The plastic grip of a winch crank spins on this pin, which is fixed for good in a 10 mm hole in a 5 mm thick steel arm. From the arm's face, the grip occupies 0.5 to 96.5 mm. Its mouth is 19.6 mm across and narrows inward by 1° a side, and a web from 87.5 to 90.5 mm has a 10.3 mm bore. An M6 × 12 screw in the pin's end, with a 12 mm head, keeps the grip on, and the grip needs 0.5 mm of end play each way. The hand pushes sideways with up to 275 N at mid-grip. Expect rain and spray, and a need for 20,000 a year.

One end has to be riveted, so the steel must be soft: C10C, cold headed, with the collar upset in the same operation. The end is then drilled and tapped.

The shank is 10 mm and runs in the grip's web. It ends 91 mm from the arm, 0.5 mm beyond the web, so the screw can be tightened fully without pinching the grip. The M6 thread is 14 mm deep for a 12 mm screw.

The collar, 19.2 mm across and 5 mm long, does two jobs. It carries the grip's mouth, with clearance left where the bore narrows, and it seats the pin squarely on the arm. At the arm's face the hand's push gives 275 × 48.5 mm = 13 Nm, about 140 MPa in the 9.85 mm tail if the collar gave no support. The tail is set behind the arm into a head 14 mm across and 2.5 mm high.

The part in CadQuery (millimetres):

```python
"""Grip pin. As riveted to the arm, whose face is z = 0; with a tail, the blank."""

import cadquery as cq

ARM_T = 5
GRIP_L = 96
GRIP_RECESS = 6
GRIP_PLAY = 0.5
GRIP_PIN_D = 10
GRIP_PIN_COLLAR = (19.2, 5)
GRIP_PIN_TAIL = 9.85
GRIP_PIN_SET = (14, 2.5)
GRIP_SCREW = 6
TAP_DRILL = 5
TAP_DEPTH = 14
DRILL_DEPTH = 17
GRIP_PIN_L = GRIP_L - GRIP_RECESS + 2 * GRIP_PLAY
tail = None

pin = cq.Workplane("XY").circle(GRIP_PIN_D / 2).extrude(GRIP_PIN_L)
pin = pin.union(cq.Workplane("XY").circle(GRIP_PIN_COLLAR[0] / 2).extrude(GRIP_PIN_COLLAR[1]))
pin = pin.union(cq.Workplane("XY").circle(GRIP_PIN_TAIL / 2).extrude(-(tail or ARM_T)))
if not tail:
    pin = pin.union(
        cq.Workplane("XY", origin=(0, 0, -ARM_T))
        .circle(GRIP_PIN_SET[0] / 2)
        .extrude(-GRIP_PIN_SET[1])
    )
    pin = pin.faces("<Z").edges().fillet(GRIP_PIN_SET[1] - 1)
pin = pin.faces(">Z").workplane().cboreHole(TAP_DRILL, GRIP_SCREW, TAP_DEPTH, DRILL_DEPTH)

result = pin
```
